At the lower end of an inclined grain tube, a gearbox is bolted on through a sealing plate. The part wanted is the tube's half of that joint.

Requirements, from the tube's axis:
- Tube: 114.3 mm outside, 3 mm wall, stainless, welded to this part. Its outside diameter varies as stock pipe does.
- Gearbox flange: 200 mm across, four M10 bolts on a 165 mm circle, at 45° to the tube's underside.
- The sealing plate has a 107.7 mm spigot that enters this part by 2 mm.
- A flat gasket seals against the outer face.
- Load: 110 N·m of twist when the screw stalls, and 70 N·m of bending from the overhung drive.
- Food contact, washed at 70 °C. 120 a year.

This is a flat ring, laser-cut from 6 mm 304 plate: 200 mm outside to match the gearbox, with four 11 mm clearance holes on the 165 mm circle.

The bore is 108.3 mm, the same as the pipe's. The ring therefore butts on the pipe's end instead of slipping over it, and variation in the pipe's outside diameter does not matter. The bore also takes the 107.7 mm spigot with 0.3 mm a side.

The bending of 70 N·m puts about 600 N on one pair of bolts, whose rows are 117 mm apart. Each 300 N acts 25 mm outside the pipe; spread over 50 mm of plate, that is 25 MPa.

All features are cut in one pass. The ring must be held square while it is welded, because the gasket face is not machined afterwards. It is polished with the tube.

The model, in FreeCAD:

```python
"""Foot flange."""

import math

import FreeCAD as App
import Part
from FreeCAD import Vector

PLATE_T = 6
M10_HOLE = 11
TUBE_D = 114.3
TUBE_WALL = 3
BORE = TUBE_D - 2 * TUBE_WALL
FOOT_D, FOOT_HOLES = 200, 4
FOOT_PCD = 165

plate = Part.makeCylinder(FOOT_D / 2, PLATE_T)
cutters = [Part.makeCylinder(BORE / 2, PLATE_T)]
for i in range(FOOT_HOLES):
    angle = math.radians(45 + i * 360 / FOOT_HOLES)
    centre = Vector(FOOT_PCD / 2 * math.cos(angle), FOOT_PCD / 2 * math.sin(angle), 0)
    cutters.append(Part.makeCylinder(M10_HOLE / 2, PLATE_T, centre))

result = plate.cut(cutters)
Part.show(result)
```
